- Hollow fast shaft of a robot joint: 2,400 rpm, 10.5 N m peak.
- Datum: output-side face of the wave generator; heights run toward the brake.
- Wave generator: bore 45, from 0 to 21, keyed 4 × 12; its thrust, under 470 N at rated torque, pulls it off toward the output.
- Lip seal on Ø50 at 22 to 27.
- Bearings 50 × 65 × 7 at 28.5 and 82.5, preloaded toward each other.
- Motor's magnet ring: bore 62, 40.5 to 76.5.
- Brake disc: bore 46, 94 to 118, 10 N m, keyed 4 × 12, free to float.
- Encoder ring: bore 44, 119 to 124.
- Through the middle runs a slow Ø32 tube; a seal 32 × 38 × 4 closes the gap at the output end.
- Screw heads turn below −10.
- 400 a year.

The torque is small, so bores and seats set the section, not stress. A key at the wave generator sees 10.5 / 0.0225 = 467 N.

I turn the shaft from 42CrMo4, which keeps hard edges at groove and keyseats where the wall is thin: 2.25 mm between the circlip's groove and the inner seal's bore, and 2.6 mm under the wave generator's key. It is largest in the middle, a Ø63.9 collar beside the Ø61.9 seat on which the magnet ring is bonded, and steps down both ways: 53, 50 and 45 toward the output, 53, 50, 46 and 44 toward the encoder. Every fixed part slides on from its own end and meets a shoulder; the brake disc floats on its key.

A Ø42.5 groove just outside the wave generator takes a circlip against the thrust. The Ø35 bore clears the tube by 1.5 mm all round and opens to Ø38, 4 deep, for the inner seal. The seats for wave generator and brake are 0.02 under size, so both come off again.

The lip seal's track runs at π × 0.05 × 40 = 6.3 m/s, and 42CrMo4 that is only quenched and tempered is too soft for that: the lip would wear a groove into it. So I have the Ø50 induction-hardened from 22 to 27, to at least 55 HRC and 1 to 2 mm deep in a wall of 7.5, and then plunge-ground to Ra 0.2 to 0.5 µm, which leaves no lead to pump grease past the lip. The front bearing, 0.01 tight, has to cross this track; it goes on warmed to 80 °C, 0.036 wider, so that it doesn't score it.

The model, in OpenSCAD:

```openscad
// Large rotor shaft. z runs toward the brake from the seam at the joint's output; the brief's datum lies at z = 63.5.

$fn = 192;

EDGE = 0.5;  // lead-in chamfer
PILOT = 0.04;  // a pilot is this much under its bore
PRESS = 0.01;  // a pressed seat is this much over its ring
BOND = 0.1;  // glue gap on the diameter

STEP = 1.5;  // the output bearing stands this far over the flange
RING_DROP = 3;  // its inner ring is this much lower than its outer ring
REGISTER = 2;  // depth of the pilots within the stack
LIP = 1.5;  // shoulder between shaft seal and front bearing
REAR_WALL = 11;
END_GAP = 2;  // round the end windings
ENCODER_H = 5;
ENCODER_GAP = 0.5;
READER = [8, 18, 5];  // radial, across, high
LOWER_POST = 12;

// Sizes of the joint module; diameters unless they say otherwise. Names in z_ are heights over the seam.
flange = 14;
output_width = 22;
spline_width = 19;
cup = 30;
stack = 34;
winding = 5;
rotor_bore = 62;
bearing_bore = 50;
bearing_width = 7;
seal_width = 5;
inner_seal_outer = 38;
inner_seal_width = 4;
shaft_bore = 35;
cam_seat = 45;
// DIN 471: the groove's diameter and width, and the shaft left beyond it
clip_groove = 42.5;
clip_slot = 1.85;
clip_edge = 3.8;
brake_seat = 46;
encoder_seat = 44;
key = [4, 12];
brake_height = 24;

z_bearing = flange + STEP;
z_gear_case = z_bearing + output_width;
z_hub = z_gear_case - RING_DROP + 1;
z_boss = z_hub - REGISTER;
z_spline = z_boss + cup;
z_groove = z_spline - clip_slot;
z_shaft = z_groove - clip_edge;
z_front = z_spline + spline_width;
z_seal = z_front + REGISTER + 1;
z_front_bearing = z_seal + seal_width + LIP;
z_stack = z_front_bearing + bearing_width + 1 + winding;
z_rear = z_stack + stack + winding + END_GAP;
z_brake = z_rear + REAR_WALL;
z_post = z_brake + brake_height;
z_plate = z_post + LOWER_POST;
z_motor_ring = z_plate - READER[2] - ENCODER_GAP - ENCODER_H;
z_cam_key = z_spline + (spline_width + REGISTER) / 2;
z_brake_key = z_brake + brake_height / 2;

function xy(corner) = [corner[0], corner[1]];

// The corners of a turned profile; a third number on a corner is its chamfer.
function broken(profile) =
    let (n = len(profile))
    [for (i = [0 : n - 1])
        let (corner = profile[i], at = xy(corner))
        each len(corner) == 2
            ? [at]
            : [for (step = [n - 1, 1])
                let (way = xy(profile[(i + step) % n]) - at)
                at + way * corner[2] / norm(way)]];

// Half section of the shaft, as [radius, z].
module rotor_shaft_profile() {
    cam = (cam_seat - 2 * PRESS) / 2;
    seat = (bearing_bore + PRESS) / 2;
    ring_seat = (encoder_seat - PILOT) / 2;
    shoulder = bearing_bore / 2 + 1.5;
    rotor = (rotor_bore - BOND) / 2;
    brake = (brake_seat - 2 * PRESS) / 2;
    seal = inner_seal_outer / 2;

    z_inner_seal = z_shaft + inner_seal_width;
    z_cam = z_front + REGISTER;
    z_shoulder = z_front_bearing + bearing_width;
    z_rotor = z_stack - 1;
    z_rotor_end = z_stack + stack + 1;
    z_brake_seat = z_brake + 0.5;
    z_top = z_motor_ring + ENCODER_H;

    polygon(broken([
        [shaft_bore / 2, z_inner_seal],
        [seal, z_inner_seal],
        [seal, z_shaft, 0.3],
        [cam, z_shaft, EDGE],
        [cam, z_groove],
        [clip_groove / 2, z_groove],
        [clip_groove / 2, z_spline],
        [cam, z_spline],
        [cam, z_cam],
        [seat, z_cam, EDGE],
        [seat, z_shoulder],
        [shoulder, z_shoulder],
        [shoulder, z_shoulder + 1.5],
        [rotor + 1, z_shoulder + 1.5],
        [rotor + 1, z_rotor],
        [rotor, z_rotor],
        [rotor, z_rotor_end, EDGE],
        [shoulder, z_rotor_end],
        [shoulder, z_rear],
        [seat, z_rear],
        [seat, z_brake_seat - seat + brake],
        [brake, z_brake_seat],
        [brake, z_motor_ring, 0.3],
        [ring_seat, z_motor_ring],
        [ring_seat, z_top, EDGE],
        [shaft_bore / 2, z_top, 0.3]
    ]));
}

// A keyseat on the shaft's +x side. A DIN 6885 key sinks in by 0.6 of its height: 2.4 for a key of 4, where the standard has 2.5.
module keyseat(seat, z) {
    translate([seat / 2 - 0.6 * key[0], 0, z])
        rotate([90, 0, 90])
            linear_extrude(key[0])
                hull()
                    for (side = [-1, 1])
                        translate([0, side * (key[1] - key[0]) / 2])
                            circle(d = key[0]);
}

// The lip seal's track, the 50 diameter from z = 85.5 to 90.5, is induction-hardened to at least 55 HRC, then plunge-ground to Ra 0.2 to 0.5 um, without lead.
difference() {
    rotate_extrude() rotor_shaft_profile();
    keyseat(cam_seat, z_cam_key);
    keyseat(brake_seat, z_brake_key);
}
```
